On each side of a mower, a vertical 20 mm rod guides the cutting deck as it rises and falls. This part holds the rod's bush on the frame. Measure from the rod's axis and from the underside of the frame rail.

1. The rail is a 40 mm square steel tube running fore and aft. Its near face is 81 mm outboard of the axis and its far face 121 mm.
2. The bush is 25.08 mm outside, for a press fit, and 12 mm long. Its flange, 36 mm across and 3 mm thick, must rest level with the rail's underside.
3. A stump against the deck puts 2,304 N on the rod, horizontally.
4. If the lift runs past its end switch, a rubber buffer pushes the bush upward with 1,700 N.
5. The two rods of a machine must stay parallel and 622 mm apart.
6. Wet grass and mud; 600 a year.

A flat plate under the rail puts the bush's flange at the right height without a fold or a spacer. It is laser-cut from S235 and welded along the rail.

The upward push sets the thickness. At the rail's near face it bends the plate with 1,700 × 81 = 138 N m. A section 110 mm wide and 8 mm thick then sees 117 MPa, half the yield stress. The stump's force acts in the plane of the plate, where 110 mm of width keeps the stress near 12 MPa.

The plate runs under the whole 40 mm of the rail, so that its front and rear edges can be welded there as well as the line along the rail's near face. It ends 29 mm inboard of the axis, enough to surround the flange, with 4 mm corners there.

The 25 mm seat is cut at 22 mm. After the frame is welded it is bored out in a jig that sets the 622 mm, and then reamed, because welding would otherwise spoil the distance between the rods and a reamer alone follows the hole it finds.

CAD program (CadQuery, mm):

```python
"""Guide plate. The rod's axis is x = y = 0, x points outboard, and the rail's underside is z = 8."""

import cadquery as cq

FRAME_X = 440
SIDE_T = 8
SIDE_X = FRAME_X - SIDE_T
GUIDE_X = 311
GUIDE_PLATE_X, GUIDE_PLATE_W, GUIDE_PLATE_T = 282, 110, 8
GUIDE_BUSH_D = 25

inner, outer = GUIDE_PLATE_X - GUIDE_X, SIDE_X - GUIDE_X

result = (
    cq.Workplane("XY")
    .box(outer - inner, GUIDE_PLATE_W, GUIDE_PLATE_T, centered=(False, True, False))
    .translate((inner, 0, 0))
    .edges("|Z and <X")
    .fillet(4)
    .cut(cq.Workplane("XY").circle(GUIDE_BUSH_D / 2).extrude(GUIDE_PLATE_T))
)
```
